Four ball bearings, 20 × 47 × 18 mm, sit in the eyes of a robot's levelling rods. Each inner ring must be held on the end of its 20 mm pin. Take the ring's outer face as datum. The pin ends 0.5 mm below it and has two M5 threads, 11 mm deep, on a 10 mm circle. The inner ring is about 28.6 mm across; the seal outside it must not be touched. A circlip rises 1.75 mm above the datum, and its lugs reach in to about 37 mm diameter. The eye is open to 47 mm. The rod swings to and fro millions of times a year and pushes sideways with up to 200 N. 400 pieces a year.

The push is small; what matters is that the piece presses only on the inner ring and never works loose. A turned C45 disc does both. Its spigot is 28 mm across, just inside the ring's 28.6, so it stays off the seal. The pin ends 0.5 mm short, so the screws clamp the ring and not the pin.

The spigot is 2.5 mm high. Above it the disc widens to 38 mm, which reaches over the circlip's lugs, and the step leaves 0.75 mm between them. The whole piece is 6 mm thick.

One central screw could be unwound by the swinging ring. Two M5 screws on a 10 mm circle can't turn with it, and thread locker keeps each from backing out by itself. Their 5.5 mm holes leave over 6 mm of metal to the spigot's edge. The disc is zinc plated, since it stays in view at the rod's end.

CAD program (build123d, mm):

```python
"""Keeper."""

import math
from build123d import *

CLEAR = {3: 3.4, 4: 4.5, 5: 5.5, 6: 6.6, 8: 9, 10: 11, 12: 13.5, 16: 17.5}
LEAD_IN = 0.5
CUT = Mode.SUBTRACT


def polar(radius, angle, origin=(0, 0)):
    return origin[0] + radius * math.cos(math.radians(angle)), origin[1] + radius * math.sin(math.radians(angle))


def bolt_circle(diameter, count, start=0):
    return [polar(diameter / 2, start + 360 * k / count) for k in range(count)]


LEVEL_PIVOT = dict(bore=20, outside=47, width=18, shoulder=2.7, groove=(49.5, 1.85), clip=1.75, root=30, collar=44, keeper=28, keeper_t=6, screw=5)  # 4204
KEEPER_D, KEEPER_SCREWS = 38, bolt_circle(10, 2, 30)


def on(points, z):
    """Places on a face that looks along +z."""
    return [Pos(x, y, z) for x, y in points]


def disc(diameter, z0, z1, mode=Mode.ADD):
    with Locations((0, 0, (z0 + z1) / 2)):
        Cylinder(diameter / 2, abs(z1 - z0), mode=mode)


def bore(diameter, z0, z1):
    disc(diameter, z0, z1, CUT)


def drilled(places, diameter, depth):
    with Locations(*places):
        bore(diameter, -depth, 0)


def outline(corners):
    """A sketch through corners (x, y, radius)."""
    with BuildSketch() as sketch:
        with BuildLine():
            Polyline(*[corner[:2] for corner in corners], close=True)
        make_face()
        for x, y, radius in corners:
            if radius:
                fillet(sketch.vertices().sort_by_distance((x, y, 0))[0], radius)
    return sketch.sketch


def spun(corners):
    """A round body from its half section (radius, z, corner radius)."""
    with BuildPart() as part:
        revolve(Plane.XZ * outline(corners), Axis.Z)
    return part.part


def turned(start, outside, inside=(), edge=LEAD_IN):
    """A stepped round body from z = start: each step is (diameter, z where it ends). Every outer corner is chamfered."""
    def side(steps):
        return [(d / 2, z) for (d, end), begin in zip(steps, [start] + [s[1] for s in steps]) for z in (begin, end)]
    points = [Vector(p) for p in side(outside) + side(inside or [(0, outside[-1][1])])[::-1]]
    corners = []
    for before, here, after in zip(points[-1:] + points, points, points[1:] + points[:1]):
        if edge and here.X and (here - before).cross(after - here).Z > 0:
            size = min(edge, 0.4 * (here - before).length, 0.4 * (after - here).length)
            corners += [here + (other - here).normalized() * size for other in (before, after)]
        else:
            corners.append(here)
    return spun([(p.X, p.Y, 0) for p in corners])


with BuildPart() as plate:
    add(turned(0, [(LEVEL_PIVOT["keeper"], 2.5), (KEEPER_D, LEVEL_PIVOT["keeper_t"])]))
    drilled(on(KEEPER_SCREWS, LEVEL_PIVOT["keeper_t"]), CLEAR[LEVEL_PIVOT["screw"]], LEVEL_PIVOT["keeper_t"])

result = plate.part
```
